Inside a robot's control box, one piece must hold five servo drives, a rail of switchgear, a braking resistor and a fan, so that all but the resistor can be wired outside and dropped in together. Heights count from the box floor, depths rearward from the fan's axis. The outer face of the hood's grille is at 303 mm; fan blades must stay 10 mm below it, and reach 24.5 mm above the fan's seat. The back wall is at 164 mm. Each drive is 42 mm wide, 146 high and 130 deep, with M4 lugs 160 mm apart. The rail's screws are 200 mm apart, the resistor's 176 mm. The fan has a 115.6 mm duct and M4 holes on 105 mm. The floor has three M5 nuts in a row, 100 mm apart and 150 mm behind the fan's axis. The box is 297 mm wide inside and rides at up to 5 m/s² sideways. The load is 6.3 kg. Volume: 400 a year.

One folded sheet can give a shelf for the fan, an upright for the drives and a foot for the floor. It is 244 mm wide, laser cut from 2.66 mm DC01, bent twice and zinc plated, which leaves a conductive face under the drives' metal feet.

The shelf's top lies 268 mm above the floor. The blades then end 10.8 mm below the grille's outer face, and the air blows down over the drives. The upright's face is 130 mm behind the fan's axis. The drives hang there in a row above the switchgear rail, with the resistor on the back.

Eighteen holes take clinch nuts, so every device goes on from one side with a screwdriver or key. The foot turns rearward and takes three M5 screws.

Load and sheet together bend the foot with about 6.3 N m. At its screw line that is 6,300 / (227 x 2.66² / 6) = 24 MPa. Sideways starts act in the plane of the sheet, where it is stiff.

The part in build123d (millimetres):

```python
"""Mounting panel. The box floor is at z = 98.66 and the fan's axis at x = 0, y = 102; y runs rearward."""

from build123d import *

RIGHT, LEFT, BACK, FRONT, UP, DOWN = (1, 0, 0), (-1, 0, 0), (0, 1, 0), (0, -1, 0), (0, 0, 1), (0, 0, -1)
ORIGIN = [(0, 0, 0)]


def pair(half, middle=0):
    return (middle - half, middle + half)


def grid(xs, ys, zs):
    """Every point that the given values, or tuples of values, combine to."""
    xs, ys, zs = [v if isinstance(v, (tuple, list, range)) else (v,) for v in (xs, ys, zs)]
    return [(x, y, z) for x in xs for y in ys for z in zs]


SHEET = 2.66
CLEAR = {3: 3.4, 4: 4.5, 5: 5.5, 6: 6.6, 8: 9, 12: 13.5}
CLINCH = {3: (4.2, 6.3, 1.5), 4: (5.4, 7.9, 2), 5: (6.4, 8.7, 2)}  # self-clinching nuts: hole, across, high
FAN_P = 105  # pitch of the four screw holes
FAN_FL = 4  # thickness of each of the two flanges
FAN_BORE = 115.6  # air duct's inner diameter
MEMBER_H = 96
GRILLE_Y = 102
FLOOR_Z = MEMBER_H + SHEET
FLOOR_Y = (-34, 264)
PANEL_Y, PANEL_W, PANEL_TOP = 232, 244, 364
PANEL_SCREWS = grid((-100, 0, 100), 252, FLOOR_Z + SHEET)
FAN_SCREWS = grid(pair(FAN_P / 2), pair(FAN_P / 2), FAN_FL)
SERVO_DRIVES = grid(range(-92, 93, 46), 270, 0)
SERVO_DRIVE_SCREWS = grid(0, pair(80), 4)
DIN_AT = {"panel": (0, PANEL_Y, 148), "wall": (-22, FLOOR_Y[0], 280)}  # top-hat rails EN 60715, 35 x 7.5
DIN_SCREWS = grid(pair(100), 0, 1)
RESISTOR_AT, RESISTOR_SCREWS = (-10, PANEL_Y + SHEET, 165.5), grid(pair(88), 0, 3)


def outline(corners):
    """A polygon; a third value rounds that corner."""
    with BuildSketch() as sketch:
        Polygon(*[c[:2] for c in corners], align=None)
        for c in corners:
            if len(c) > 2 and c[2]:
                fillet(sketch.vertices().sort_by_distance((c[0], c[1], 0))[0], c[2])
    return sketch.sketch


def prism(axis, span, profile, mode=Mode.ADD):
    """A sketch, or a list of corners in the other two coordinates, extruded along x, y or z."""
    plane, way = {"x": (Plane.YZ, RIGHT), "y": (Plane.XZ, BACK), "z": (Plane.XY, UP)}[axis]
    sketch = outline(profile) if isinstance(profile, list) else profile
    extrude(Pos(Vector(way) * min(span)) * (plane * sketch), abs(span[1] - span[0]), dir=way, mode=mode)


def facing(point, way, x=None):
    """The place at a point whose z axis lies along way."""
    return Plane(point, x_dir=x, z_dir=way).location


def post(points, way, d, length, mode=Mode.ADD):
    with Locations(*[facing(p, way) for p in points]):
        Cylinder(d / 2, length, align=(Align.CENTER, Align.CENTER, Align.MIN), mode=mode)


def drill(points, way, d, depth):
    post(points, way, d, depth, Mode.SUBTRACT)


def clinch_holes(points, way, m):
    drill(points, way, CLINCH[m][0], SHEET)


def folded(path, t):
    """The section of a bent sheet whose metal lies left of the path; a third value is a larger inside radius."""
    points = [Vector(p[0], p[1]) for p in path]
    normals = [Vector(a.Y - b.Y, b.X - a.X).normalized() for a, b in zip(points, points[1:])]
    near, far = [], []
    for given, p, a, b in zip(path, points, normals[:1] + normals, normals + normals[-1:]):
        q, turn, r = p + (a + b) * (t / (1 + a.dot(b))), a.cross(b).Z, given[2] if len(given) > 2 else t
        radii = (0, 0) if abs(turn) < 1e-6 else (r + t, r) if turn > 0 else (r, r + t)
        near.append((p.X, p.Y, radii[0]))
        far.append((q.X, q.Y, radii[1]))
    return near + far[::-1]


def on(place, points):
    """Points of a piece, seen from the piece that it is placed on."""
    return [tuple((place * Pos(p)).position) for p in points]


PANEL = facing((0, PANEL_Y, 0), FRONT, RIGHT)
RAILS = {"panel": facing(DIN_AT["panel"], FRONT, RIGHT), "wall": facing(DIN_AT["wall"], BACK, LEFT)}
RESISTOR = facing(RESISTOR_AT, BACK, RIGHT)
FAN = Pos(0, GRILLE_Y, PANEL_TOP + SHEET)


def panel_nuts():
    """Thread, points and the side on which the clinch nuts stand."""
    carried = [q for at in SERVO_DRIVES for q in on(PANEL * Pos(at), SERVO_DRIVE_SCREWS)] + on(RAILS["panel"], DIN_SCREWS)
    return [(4, [(x, PANEL_Y + SHEET, z) for x, _, z in carried], BACK), (4, [(x, PANEL_Y, z) for x, _, z in on(RESISTOR, RESISTOR_SCREWS)], FRONT),
            (4, [(x, y, PANEL_TOP) for x, y, _ in on(FAN, FAN_SCREWS)], DOWN)]


with BuildPart() as p:
    prism("x", pair(PANEL_W / 2), folded([(GRILLE_Y - 66, PANEL_TOP), (PANEL_Y, PANEL_TOP), (PANEL_Y, FLOOR_Z), (FLOOR_Y[1] - 2, FLOOR_Z)], SHEET))
    drill(PANEL_SCREWS, DOWN, CLEAR[5], SHEET)
    drill(on(FAN, ORIGIN), DOWN, FAN_BORE, SHEET)
    for m, points, side in panel_nuts():
        clinch_holes(points, -Vector(side), m)

result = p.part
```
